One shaft carries a servo motor's rotor, drives the machine and turns the encoder. Depths run rearward from the mounting face.

- Machine hub: 14 h6 from -30 to -3, key 5 x 5 x 20 open to the end, M4 end thread.
- Lip seal for 15 mm, -3 to 2.
- Front bearing, bore 15 mm, 3 to 14, locating both ways; a 15 x 1 circlip ahead of it.
- Brass balance rings, bore 15.98 mm, at 17.6 to 23.1 and 53.2 to 56. Between them, rotor sheets with a 16 mm bore and a tab 2.95 mm wide and 0.9 mm high, in line with the key. All go on from the rear.
- Rear bearing, bore 10 mm, 58 to 66.
- Encoder hub: must seat without play behind 66.8, drawn on by an M3 screw.
- 245 N radial at -16.5, 74 N axial, 4.45 N m peak, 6000 rpm.
- 30,000 a year.

Diameters fall away on both sides of one 19 mm collar, so every neighbour slides on from its own end. The collar stops the front bearing at depth 14 and the balance ring at 17.6.

C45 is turned from bar, milled for both keyways, hardened at the seal's track, and ground between centres so that all seats share one axis.

Bending is greatest in the front bearing: 245 × 25/331 = 18.5 MPa. In the 14.3 mm circlip groove it is 16.6 MPa before the notch effect. Counted as an 11 mm round bar, the keyed end sees 17 MPa at peak torque.

The rotor seat is 16.03 mm, a firm press: 0.03 mm over the sheets' bore and 0.05 mm over the rings', since brass grows more than steel when hot. Its 3 mm keyway runs out at the rear, so the tabs can enter. A 0.6 mm ramp takes the seal from 14 to 15 mm. At 40° it is steeper than the 15 to 30° that a lip climbs unhurt, and the open keyway lies ahead of it. A 30° ramp would be 0.9 mm long, reach under the seal's dust lip and still leave the keyway bare. So the seal goes on over a thin, smooth sleeve that covers both: 15.2 mm outside, coned inside to sit on the ramp, and tapered ahead of the shaft's end so that the lip climbs gently. The sleeve is drawn off forward before the key goes in. The tail is a 1:10 cone from 7 mm, which removes the hub's play as the screw tightens.

The part in CadQuery (millimetres):

```python
"""Shaft."""

import cadquery as cq

PILOT_H = 3  # the motor's centring pilot stands this far ahead of the mounting face
SHAFT_D, SHAFT_OUT, SEAL_RAMP = 14, 30, 0.6  # a hub goes on 27 deep; the ramp up to the seal's track lies inside the pilot, and the seal goes on over a sleeve
KEY_W, KEY_L, KEYWAY_DEPTH, KEY_FIT = 5, 20, 3, 0.02  # keyway P9
END_THREAD, END_MOUTH, END_THREAD_L = 4, 4.8, 15  # depth
LEAD_IN = 0.3
PRESS_FIT = 0.03
FRONT_BEARING, FRONT_BEARING_AT, BEARING_FIT = (15, 35, 11), 3, 0.006  # bore, outside, width
RETAINER_AT = FRONT_BEARING_AT + FRONT_BEARING[2]
CLIP_GROOVE_D = 14.3
CLIP_GROOVE_W = 1.1
REAR_BEARING, REAR_BEARING_AT = (10, 26, 8), 58  # bore, outside, width
WAVE_AT = REAR_BEARING_AT + REAR_BEARING[2]
SHEETS = 86
SHEET_T = 0.35
STACK_AT = 23.1
STACK_L = SHEETS * SHEET_T
STACK_END = STACK_AT + STACK_L
CORE_BORE = 16
TAB_W = 3
CORE_KEYWAY_DEPTH = 1.1
FRONT_RING, REAR_RING = (34, 5.5), (30, 2.8)  # outside, width
COLLAR_D, REAR_SHOULDER_D, TAIL_D, TAIL_END, TAIL_THREAD, TAIL_MOUTH, TAIL_THREAD_L = 19, 13, 7, 71.6, 3, 3.6, 8
TAIL_AT, TAIL_TAPER = WAVE_AT + 0.8, 1 / 10  # the encoder's hub seats on this cone without play


def profile(*points):
    """Half of a round piece's section, from (radius, z)."""
    return cq.Workplane("XZ").polyline(points).close()


CORE_AT, CORE_END = STACK_AT - FRONT_RING[1], STACK_END + REAR_RING[1] + 0.7
CLIP_AT = FRONT_BEARING_AT - CLIP_GROOVE_W
NOSE_R, SEAT_R, CORE_R, JOURNAL_R = SHAFT_D / 2, (FRONT_BEARING[0] + BEARING_FIT) / 2, (CORE_BORE + PRESS_FIT) / 2, (REAR_BEARING[0] + BEARING_FIT) / 2


def tail_r(depth):
    return (TAIL_D - TAIL_TAPER * (depth - TAIL_AT)) / 2


SHAFT_FRONT = [(NOSE_R - 0.5, -SHAFT_OUT), (NOSE_R, 0.5 - SHAFT_OUT), (NOSE_R, -PILOT_H), (SEAT_R, SEAL_RAMP - PILOT_H), (SEAT_R, RETAINER_AT),
               (COLLAR_D / 2 - LEAD_IN, RETAINER_AT), (COLLAR_D / 2, RETAINER_AT + LEAD_IN), (COLLAR_D / 2, CORE_AT)]
TAIL_CONE = [(tail_r(TAIL_END - LEAD_IN), TAIL_END - LEAD_IN), (TAIL_D / 2, TAIL_AT)]
SHAFT_REAR = [(tail_r(TAIL_END) - LEAD_IN, TAIL_END), *TAIL_CONE, (JOURNAL_R - LEAD_IN, TAIL_AT), (JOURNAL_R, WAVE_AT + 0.3), (JOURNAL_R, REAR_BEARING_AT),
              (REAR_SHOULDER_D / 2, REAR_BEARING_AT), (REAR_SHOULDER_D / 2, CORE_END + 0.8), (CORE_R - LEAD_IN, CORE_END + 0.8), (CORE_R, CORE_END), (CORE_R, CORE_AT), (COLLAR_D / 2, CORE_AT)]
CORE_KEYWAY_AT = STACK_AT - TAB_W / 2

shaft = profile((0, -SHAFT_OUT), *SHAFT_FRONT, *SHAFT_REAR[-2::-1], (0, TAIL_END)).revolve(360, (0, 0, 0), (0, 1, 0))
clip_groove = profile(
    (CLIP_GROOVE_D / 2, CLIP_AT), (COLLAR_D, CLIP_AT), (COLLAR_D, FRONT_BEARING_AT), (CLIP_GROOVE_D / 2, FRONT_BEARING_AT)
).revolve(360, (0, 0, 0), (0, 1, 0))
keyway = (
    cq.Workplane(cq.Plane(origin=(0, NOSE_R - KEYWAY_DEPTH, -SHAFT_OUT), xDir=(0, 0, 1), normal=(0, 1, 0)))
    .slot2D(2 * KEY_L, KEY_W - KEY_FIT)
    .extrude(KEY_W)
)
core_keyway = (
    cq.Workplane(cq.Plane(origin=(0, CORE_BORE / 2 - CORE_KEYWAY_DEPTH, REAR_BEARING_AT), xDir=(0, 0, 1), normal=(0, 1, 0)))
    .slot2D(2 * (REAR_BEARING_AT - CORE_KEYWAY_AT), TAB_W)
    .extrude(TAB_W)
)

result = (
    shaft.cut(clip_groove)
    .faces("<Z").workplane(origin=(0, 0, -SHAFT_OUT))
    .cskHole(END_THREAD, END_MOUTH, 60, END_THREAD_L)
    .faces(">Z").workplane(origin=(0, 0, TAIL_END))
    .cskHole(TAIL_THREAD, TAIL_MOUTH, 60, TAIL_THREAD_L)
    .cut(keyway)
    .cut(core_keyway)
)
```
